- Four of these carry a sweeper's electronics tray between its two side walls; 8,000 a year.
- Datum: the axis of the tray's M5 screw, at the tray's underside.
- The side wall is 3 mm steel, with its inner face 13 mm from the axis. The part is welded to it.
- The tray is 3 mm steel with a 5.5 mm hole, and lies on top. Its M5 × 10 screw is driven from above; nobody can reach below with a spanner.
- Worst load: a rearward push on the robot's warning light puts about 700 N on one screw, horizontally along the wall.
- The room under the tray is open below: dust and damp.

With no access from below, the thread must be in the part itself. The screw reaches 7 mm under the tray, so I take 6 mm S235 and tap it M5 right through: more than one diameter of thread, and no weld nut to buy or place.

The tab is a flat laser-cut piece, 24 mm wide, reaching 9 mm beyond the screw, with its free corners rounded to 5. Bending at the wall is small: 700 N × 13 mm on a section 6 × 24 mm gives 9,100 / 576 = 16 MPa.

A tenon 14 mm wide goes through a slot in the wall and ends flush outside. It sets height and position, so the welder needs no fixture for eight thousand small pieces a year. It is coated with the frame.

CAD program (FreeCAD, mm):

```python
"""Tray tab."""

import FreeCAD as App
import Part
from FreeCAD import Vector

SIDES = (1, -1)  # left, right


def grid(u, v, at=(0, 0)):
    return [(at[0] + a * u / 2, at[1] + b * v / 2) for a in SIDES for b in SIDES]


SIDE_X = 226
PLATE = 3
SIDE_OUT = SIDE_X + PLATE
TRAY_SCREWS = grid(426, 190, (0, -60))
TAB = 6
TENON = 14

tab = Part.makeBox(SIDE_X - TRAY_SCREWS[0][0] + 9, 24, TAB, Vector(-9, -12, -TAB))
tab = tab.makeFillet(5, [e for e in tab.Edges
                         if abs(e.CenterOfMass.x + 9) < 1e-3 and abs(e.CenterOfMass.z + TAB / 2) < 1e-3])
tenon = Part.makeBox(SIDE_OUT - TRAY_SCREWS[0][0], TENON, TAB, Vector(0, -TENON / 2, -TAB))
tab = tab.fuse(tenon).removeSplitter()
tab = tab.cut(Part.makeCylinder(5 / 2, TAB + 2, Vector(0, 0, -TAB - 1)))

result = tab
Part.show(result)
```
